- Clamps the outer rings of a bearing pair in its housing, and backs the rubber-like ring that stops a slide's carriage in a crash.
- Datum: the housing's front face and the screw's axis; sizes in mm.
- Housing: face 32 wide, bore 28. The outer ring lies nominally 1.5 inside, but depth and bearing widths vary by a few tenths. The rings need a nip of 0.02 without bending the clamp.
- Outer ring's face: 22.9 to 28 diameter. The inner ring turns and must not be touched.
- Four M3 × 25 screws come through the housing at ±10 across, ±16 up, and end 5 in front of the face.
- The screw shaft, 16 diameter, passes through.
- Stop ring: 30 × 20 × 8, in front, held without glue.
- A moving fork, 34 wide, passes round it; 21 free above and below the axis.
- Loads: 505 N forward from the bearings; 5.9 kN rearward from the stop ring.
- Yearly need: 400.

The nip is far smaller than the spread in bearing widths, so no fixed length can give it. I leave 0.4 mm of stock on the spigot and grind it at assembly to the measured depth plus 0.02 mm, nominally 1.52 mm. The flange then seats flat on the housing, and its screws don't bend it.

The screws end 5 mm in front of the face, so the flange is 5 mm thick and tapped right through. In C45 steel that is ample thread for M3 at about 126 N of thrust each, besides the clamping. It is milled and blackened.

The spigot is 27.9 mm outside and 23.5 mm inside, so it presses on the outer ring alone. The flange measures 32 × 39 mm, which leaves the fork 1 mm on each side.

In front, a peg 20.6 mm in diameter and 3 mm long grips the stop ring's stretched bore. The ring stands fully on the flange, inside the screw holes, and its force reaches the housing through the flange and the outer rings, without crossing the balls. A 17 mm bore clears the shaft.

The model, in CadQuery:

```python
"""Gland. Its face toward the bearing block lies on z = 0, the spigot above."""

import cadquery as cq

LEAD_IN = 0.5  # chamfer at the peg's tip
THREAD_END = 222.5
GLAND_T, GLAND_W, GLAND_H, GLAND_R = 5, 32, 39, 3
GLAND_X = 221  # its flange seats flat on the bearing block here
GLAND_NIP = 0.02  # the spigot is ground to suit the pair of bearings, and clamps their outer rings by this much
GLAND_SPIGOT_D, GLAND_SPIGOT_L = 27.9, THREAD_END - GLAND_X + GLAND_NIP
RING_CLEAR_D = 23.5  # shoulders touch the outer rings only
GLAND_SCREWS = [(a * 10, b * 16) for a in (-1, 1) for b in (-1, 1)]
PEG_D, PEG_BORE, PEG_L = 20.6, 17, 3  # a buffer is stretched over this, and stands with its whole face on metal


def peg():
    """The seat of a buffer, standing on z = 0."""
    return cq.Workplane("XY").circle(PEG_D / 2).extrude(PEG_L).faces(">Z").edges().chamfer(LEAD_IN)


gland = (
    cq.Workplane("XY")
    .rect(GLAND_W, GLAND_H)
    .extrude(-GLAND_T)
    .edges("|Z")
    .fillet(GLAND_R)
    .faces(">Z")
    .workplane()
    .circle(GLAND_SPIGOT_D / 2)
    .extrude(GLAND_SPIGOT_L)
    .faces(">Z")
    .edges()
    .chamfer(0.3)
    .faces(">Z")
    .workplane()
    .hole(RING_CLEAR_D, GLAND_SPIGOT_L)
    .union(peg().rotate((0, 0, 0), (1, 0, 0), 180).translate((0, 0, -GLAND_T)))
    .faces(">Z")
    .workplane()
    .hole(PEG_BORE)
    .pushPoints(GLAND_SCREWS)
    .hole(3)
)

result = gland
```
